- Eleven of these plates stand in each pole of a 230/400 V circuit breaker. They draw in the arc of a 6 kA fault and cut it into short arcs, until it can't go on.
- Datum: the plates' edge toward the contacts, at the middle of the pole.
- The plates stand at a pitch of 2.0 mm, with at least 1 mm of air between them.
- Two insulating sheets, 0.8 mm thick and 12.4 mm apart inside, hold them. For each plate a sheet has two slots, 0.9 x 2.6 mm, centred 5.75 and 14.25 mm behind the datum.
- The pole's side walls are 15 mm apart.
- A housing rib stands 20.5 mm behind the datum, and the gas needs a way out before it.
- The stack must hold together when it is handled as a unit and when the arc's gas pushes on it.
- Arc heat for some milliseconds, otherwise dry indoor air.
- 16,500,000 a year.

An arc is drawn toward steel that surrounds it on three sides, so each plate is a flat piece of mild steel with a deep notch. At 16.5 million a year it is stamped from strip, then nickel plated.

- The thickness of 0.8 mm leaves gaps of 1.2 mm. Eleven plates make twelve arcs; at roughly 30 V each that is 360 V, above the phase's peak of 230 x 1.414 = 325 V.
- The notch is 8.8 mm wide at its mouth, so it catches the arc. It narrows to 2 mm at a depth of 6 mm and ends at 9 mm. The other half of the plate is whole.
- The plate is 18 mm long, which leaves 2.5 mm before the rib for the gas.
- On each side two tabs, 2.5 mm wide, go through the sheet. Their ends are staked to 3.2 mm, wider than the 2.6 mm slot, so the stack holds together without other pieces.
- Over the staked tabs it measures 14.6 mm, 0.2 mm clear of each side wall.

CAD program (OpenSCAD, mm):

```openscad
// Splitter plate.

$fn = 96;

PLATE_T = 0.8;
PLATE_L = 18;
PLATE_W = 12.4;
SIDE_T = 0.8;
TABS = [5.75, 14.25];
TAB_W = 2.5;
TAB_HEAD = [3.2, 0.3];
STAKED_TAB = [[TAB_W, 0], [TAB_W, SIDE_T], [TAB_HEAD[0], SIDE_T], [TAB_HEAD[0], SIDE_T + TAB_HEAD[1]]];  // widths and heights

function xy(corner) = [corner[0], corner[1]];

// The arc of radius r that rounds corner p between its neighbours a and b.
function fillet(a, p, b, r) =
    let (
        u = (a - p) / norm(a - p),
        v = (b - p) / norm(b - p),
        half = acos(u * v) / 2,
        centre = p + (u + v) / norm(u + v) * r / sin(half),
        start = p + u * r / tan(half) - centre,
        first = atan2(start[1], start[0]),
        sweep = (180 - 2 * half) * sign(cross(v, u)),
        steps = ceil($fn * abs(sweep) / 360)
    )
    [for (i = [0 : steps]) centre + r * [cos(first + sweep * i / steps), sin(first + sweep * i / steps)]];

// A face from its corners; a third number rounds one.
module outline(corners) {
    n = len(corners);
    polygon([
        for (i = [0 : n - 1])
            let (corner = corners[i])
            each len(corner) == 3
                ? fillet(xy(corners[(i + n - 1) % n]), xy(corner), xy(corners[(i + 1) % n]), corner[2])
                : [corner]
    ]);
}

function both_sides(corners) = concat(corners, [
    for (i = [len(corners) - 1 : -1 : 0])
        let (corner = corners[i])
        len(corner) == 3 ? [corner[0], -corner[1], corner[2]] : [corner[0], -corner[1]]
]);

function plate_edge(tab) =
    let (
        last = len(tab) - 1,
        tabs = [
            for (x = TABS, side = [-1, 1], i = [0 : last])
                let (corner = tab[side < 0 ? i : last - i])
                [x + side * corner[0] / 2, PLATE_W / 2 + corner[1]]
        ]
    )
    both_sides(concat(
        [[9, 1, 0.9], [6, 1], [0, 4.4, 0.5], [0, PLATE_W / 2, 0.5]],
        tabs,
        [[PLATE_L, PLATE_W / 2, 0.5]]
    ));

tab = STAKED_TAB;

linear_extrude(height = PLATE_T)
    outline(plate_edge(tab));
```
